- The round guard on a robot's base is made in two halves that leave an upright gap of about 3 mm at the front. Cover that gap and tie the guard to the base's foot there.
- Guard: 1.5 mm steel, 162 mm outer radius, from 22.5 to 221.5 mm above the floor of the base.
- Foot: flat front face, level with the guard's outside, with an M6 thread 10 mm above the floor of the base.
- Moving neighbour: a stop block sweeps past the front, 166 mm from the centre at its nearest, from 171 mm upward.
- One half of the guard must come off without the other.
- Spatter and dust; no load but a knock.
- 300 a year.

The stop block passes only 4 mm in front of the guard, and that decides the shape: a flat strip with nothing standing out near its top. Cut from 1.5 mm DC01, it leaves at least 2.2 mm to the block.

The strip is 18 mm wide. Over that width the round guard falls away by only 0.25 mm, so the strip needs no rolling. It is 212 mm long, and starts 1 mm above the floor of the base.

Its only screw is an M6 in the foot, through a 6.6 mm hole 9 mm from the lower end, far below the block's path. Above that it is tacked to one half of the guard, along the inner edge, and painted with it. The other half merely lies behind it and can be taken off alone. The topmost 8.5 mm of the gap stay open.

CAD program (CadQuery, mm):

```python
"""Shroud strap. Covers the front seam of the shroud.

y points up and z outward; the origin is on the strap's back at the screw's axis, 10 mm above the floor of the base.
"""

import cadquery as cq

CLEAR = {3: 3.4, 4: 4.5, 5: 5.5, 6: 6.6, 8: 9, 10: 11, 16: 18}
SHROUD_T = 1.5
STRAP_W, STRAP_H, STRAP_SCREW_Z = 18, 212, 10

strap = (
    cq.Workplane("XY")
    .box(STRAP_W, STRAP_H, SHROUD_T, centered=(True, True, False))
    .edges("|Z")
    .fillet(3)
    .translate((0, STRAP_H / 2 - STRAP_SCREW_Z + 1, 0))
    .faces(">Z")
    .workplane(origin=(0, 0, 0))
    .hole(CLEAR[6])
)

result = strap
```
